A robot wrist's gear wheel is driven by this pinion: 13 teeth, normal module 1.5, pressure angle 20°, right-hand helix 20°, profile shift 0.4, 17 mm wide from the end face of the motor shaft. The shaft offers a 10 H6 bore in a 15 mm neck, 19.5 mm deep to size and 21 mm to its floor, and there is 25 mm of room ahead of its end. It runs in oil at up to 4,500 rpm with 5.5 N m at peak, both ways; rental fleets wear it out, so a fitter must be able to draw it without pulling on the motor's bearings. Plan for 3,000 a year.

With only a 10 mm bore to hold it, the pinion gets an 18 mm stem pressed in 0.014 to 0.032 mm tight. That holds about 14 N m, against 5.5 at peak, without a key.

To draw it, an M6 thread runs through the stem. A screw in it pushes on the floor of the shaft's bore, so the force of about 7 kN stays between shaft and pinion. Bending in the stem's relief, 9.5 mm round a 6 mm hole, is at most 107 MPa.

The teeth are hobbed in 16MnCr5 and case-hardened against wear. The 17 mm nose lies below the 18.2 mm root, so the hob runs out freely. Grinding the flanks would cost more than this drive needs. Instead the teeth are cut 0.14 mm thin to allow for distortion, at the price of some backlash. The stem is ground last, true to the hardened teeth.

The model, in CadQuery:

```python
"""Pinion."""

import math
import cadquery as cq

RELIEF_W = 1.3
RELIEF_DEPTH = 0.25
TEETH, MODULE, HELIX, PRESSURE, SHIFT, FACE_W = 13, 1.5, 20, 20, 0.4, 17
BACKLASH = 0.14
PITCH_D = TEETH * MODULE / math.cos(math.radians(HELIX))
TIP_D = PITCH_D + 2 * MODULE * (1 + SHIFT)
ROOT_D = TIP_D - 4.5 * MODULE
NOSE_D = 17
NOSE_L = 2.7
NOSE_HOLE = 9.5
NOSE_HOLE_DEPTH = 9
STEM_D = 10
STEM_L = 18
STEM_FIT = 0.025
JACK_THREAD, JACK_HOLE = 6, 6.4  # an M6 screw through the stem bears on the floor of the shaft's bore and draws the pinion with 7 kN


def polar(radius, angle):
    return radius * math.cos(math.radians(angle)), radius * math.sin(math.radians(angle))


def turned(points):
    """A round piece about z, from the (diameter, z) pairs of its half section."""
    return cq.Workplane("XZ").polyline([(d / 2, z) for d, z in points]).close().revolve(360, (0, 0, 0), (0, 1, 0))


def blind_hole(d, depth):
    """A hole down from z = 0 with its drill point."""
    return turned([(0, 0), (d, 0), (d, -depth), (0, -depth - d / 2 * math.tan(math.radians(20)))])


def tooth_outline():
    """The pinion's involute teeth, across the shaft; the first is centred on x."""
    helix, normal = math.radians(HELIX), math.radians(PRESSURE)
    across = math.atan(math.tan(normal) / math.cos(helix))
    base = PITCH_D / 2 * math.cos(across)
    thickness = (MODULE * (math.pi / 2 + 2 * SHIFT * math.tan(normal)) - BACKLASH) / math.cos(helix)

    def half_angle(radius):
        roll = math.acos(base / radius)
        return math.degrees(thickness / PITCH_D + math.tan(across) - across - math.tan(roll) + roll)

    radii = [base + 0.05 + (TIP_D / 2 + 0.1 - base - 0.05) * k / 5 for k in range(6)]
    pitch = 360 / TEETH
    outline = cq.Workplane("XY")
    for middle in (pitch * k for k in range(TEETH)):
        rising, falling = ([polar(r, middle + way * half_angle(r)) for r in radii] for way in (-1, 1))
        root = [polar(ROOT_D / 2 + rise, middle + pitch / 2 + a) for rise, a in ((0.25, -4.1), (0.04, -2.5), (0, 0), (0.04, 2.5), (0.25, 4.1))]
        outline = (
            outline.spline(rising)
            .lineTo(*falling[-1])
            .spline(falling[::-1])
            .spline([falling[0], *root, polar(radii[0], middle + pitch - half_angle(radii[0]))])
        )
    return outline.close()


STEM_SIDE = [(STEM_D - 0.6, -STEM_L), (STEM_D + STEM_FIT, 1.2 - STEM_L), (STEM_D + STEM_FIT, 0), (TIP_D - 0.8, 0), (TIP_D, 0.4)]
NOSE_SIDE = [(NOSE_D - 1, FACE_W + NOSE_L), (NOSE_D, FACE_W + NOSE_L - 0.5), (NOSE_D, FACE_W + 0.5), (NOSE_D + 0.3, FACE_W + 0.15), (NOSE_D + 1, FACE_W),
             (TIP_D - 0.8, FACE_W), (TIP_D, FACE_W - 0.4)]

twist = math.degrees(2 * FACE_W * math.tan(math.radians(HELIX)) / PITCH_D)
top, relief = FACE_W + NOSE_L, STEM_D - 2 * RELIEF_DEPTH
pinion = (
    tooth_outline()
    .twistExtrude(FACE_W, twist)
    .union(cq.Workplane("XY").circle(ROOT_D / 2 - 0.05).extrude(top))
    .union(cq.Workplane("XY").circle(NOSE_D / 2).extrude(-STEM_L))
    .intersect(turned([(0, -STEM_L), *STEM_SIDE, *NOSE_SIDE[::-1], (0, top)]))
    .cut(turned([(relief, 0), (relief + 2, 0), (relief + 2, -RELIEF_W), (relief, -RELIEF_W)]))
    .cut(blind_hole(NOSE_HOLE, NOSE_HOLE_DEPTH).translate((0, 0, top)))
    .cut(turned([(0, top), (NOSE_HOLE + 1, top), (0, top - NOSE_HOLE / 2 - 0.5)]))
    .cut(blind_hole(JACK_HOLE, top).translate((0, 0, top)))
    .faces("<Z")
    .workplane(origin=(0, 0, -STEM_L))
    .hole(JACK_THREAD)
)

result = pinion
```
